- One sheet of a motor's armature core. A core has 58 and is 29 mm long, so 5.8 million are needed a year.
- Shaft: straight knurl, 8.29 mm over its crests; the core is pressed on and passes up to 1.7 N m.
- Magnets: two poles of 120°, inner radius 26.1 mm. The running gap should be 0.5 to 0.8 mm.
- Flux: 0.56 mWb through the core, alternating at 53 Hz at 3,200 rpm. Keep the steel near 1.5 T or below.
- Winding: 12 coils on a 12-bar commutator, 28 wires of 0.9 mm in each slot, laid in from outside by a flyer.
- Each slot also takes a 0.25 mm liner and a 0.5 mm wedge under its mouth.

Flux that alternates at 53 Hz drives eddy currents, so the sheets must be thin and insulated from each other. M400-50A comes at 0.5 mm with insulation on both faces, and 58 sheets make the 29 mm.

The outside is 51 mm, which leaves a 0.6 mm gap. Twelve slots match the coils. A 120° pole covers four teeth, so parallel teeth of 3.4 mm run at 0.56 mWb / (4 x 3.4 x 29 mm²) = 1.4 T. The ring of steel inside the slots is 7.4 mm deep and carries half the flux at 1.3 T.

The slots get what is left, about 68 mm² each for 18 mm² of copper. Their 2.4 mm mouths let the lined edge pass a 0.9 mm wire, and corners of 0.6 mm spare liner and punch.

The 8.2 mm bore is 0.09 mm tight on the knurl. A progressive die punches bore, slots and outline in turn.

CAD program (CadQuery, mm):

```python
"""Lamination."""

from math import cos, radians, tan
import cadquery as cq

BLEND = 0.6
SHEET_T = 0.5
CORE_R = 25.5
CORE_BORE = 8.2
SLOTS, SLOT_IN, SLOT_OUT, SLOT_MOUTH, TOOTH_W = 12, 11.5, 23.3, 2.4, 3.4


def slot_corners():
    """A winding slot along +x, between parallel-sided teeth."""
    pitch = radians(180 / SLOTS)
    side = [(x, x * tan(pitch) - TOOTH_W / 2 / cos(pitch)) for x in (SLOT_OUT, SLOT_IN)]
    return side + [(x, -y) for x, y in reversed(side)]


# The mouth runs out past the rim
mouth = (
    cq.Workplane("XY")
    .box(CORE_R - SLOT_OUT + 2, SLOT_MOUTH, SHEET_T, centered=(False, True, False))
    .translate((SLOT_OUT - 1, 0, 0))
)
slot = (
    cq.Workplane("XY")
    .polyline(slot_corners())
    .close()
    .extrude(SHEET_T)
    .edges("|Z")
    .fillet(BLEND)
    .union(mouth)
)

sheet = cq.Workplane("XY").circle(CORE_R).circle(CORE_BORE / 2).extrude(SHEET_T)
for i in range(SLOTS):
    sheet = sheet.cut(slot.rotate((0, 0, 0), (0, 0, 1), i * 360 / SLOTS))

result = sheet
```
